Please design the lid of a standpipe through which weed is cleared from a boat's water intake. Someone opens it afloat, with wet hands and no tools.

The aluminium pipe has a bore of 115 mm and an outside of 125 mm. Its rim has two M8 threads, 86 mm fore and aft of the centre, for star knobs with 20 mm studs. The threads are 9.5 mm deep. A flat rubber gasket, 2 mm thick when squeezed, lies between rim and lid.

Under the lid's middle hangs a welded aluminium stem, 50 mm wide and 4.76 mm thick, with a plug 112 mm across that closes the intake's roof. Roof and plug slope 15° down toward the bow.

At 15 m/s the water presses up with 115 kPa, which is 1.2 kN over the bore. It is salt water, inside the hull. We build twelve a year.

1.2 kN on two knobs is about 0.6 kN each, and the lid has to stay flat enough between them to hold the gasket down.

I cut it from 9.53 mm 5052-H32 plate. Aluminium welds to the stem and matches the pipe in salt water. At twelve a year a laser-cut plate needs no tooling.

The round part is 135 mm across, 5 mm wider than the pipe all round, so it covers the rim and the gasket. Two ears 36 mm wide carry the 9 mm knob holes, the aft one at 86 mm and the fore one at 92 mm. They run into the disc with 15 mm fillets.

With both holes at 86 mm the lid would also go on turned round, and then the plug would slope the wrong way: its aft edge would hang 2 x 56 mm x sin 15° = 29 mm too low, in the pump's water. With the fore hole at 92 mm, a lid turned round would have to sit 6 mm off centre, and the plug has only 1.5 mm of room in the pipe.

I ask the designer of the pipe and its gasket to move the rim's fore thread and the gasket's fore hole from 86 to 92 mm too, and to lengthen those ears by 6 mm. The pipe must be fitted with that thread toward the bow.

Across the middle, 1.2 kN x 86 x 92 / 178 = 53 N m over 2,040 mm³ gives 26 MPa. At the root of the fore ear, the longer one, it is 0.6 kN x 27 mm over 545 mm³, or 30 MPa. Welded 5052 stands about 90.

The thickness also suits the studs. Of their 20 mm, 9.5 pass the lid and 2 the gasket, so 8.5 mm engage in the rim.

The part in build123d (millimetres):

```python
"""Weed cover."""

from build123d import *

HEAVY_T = 9.53
WEED_PORT = (585, 348, 166, 115)  # the intake's port under the standpipe: its place along the boat, top, outside and bore; only the bore, which is also the pipe's, is used here
WEED_WALL = 5
WEED_EARS = ((-86, 0), (92, 0))  # aft and fore: they differ, so that the lid goes on only one way round


def holes(points, diameter):
    """Round holes in the sketch that is being drawn."""
    if points:
        with Locations(*points):
            Circle(diameter / 2, mode=Mode.SUBTRACT)


WEED_PIPE_D = WEED_PORT[3] + 2 * WEED_WALL
bore = 0
screw = 9
thickness = HEAVY_T

with BuildPart() as plate:
    with BuildSketch() as plan:
        Circle(WEED_PIPE_D / 2 + 5)
        with Locations(((WEED_EARS[0][0] + WEED_EARS[1][0]) / 2, 0)):
            SlotCenterToCenter(WEED_EARS[1][0] - WEED_EARS[0][0], 36)
        fillet(plan.vertices().filter_by(lambda v: abs(v.X) < WEED_PIPE_D / 2 + 4 and 1 < abs(v.Y) < 19), 15)
        if bore:
            holes([(0, 0)], bore)
        holes(WEED_EARS, screw)
    extrude(amount=thickness)

result = plate.part
```
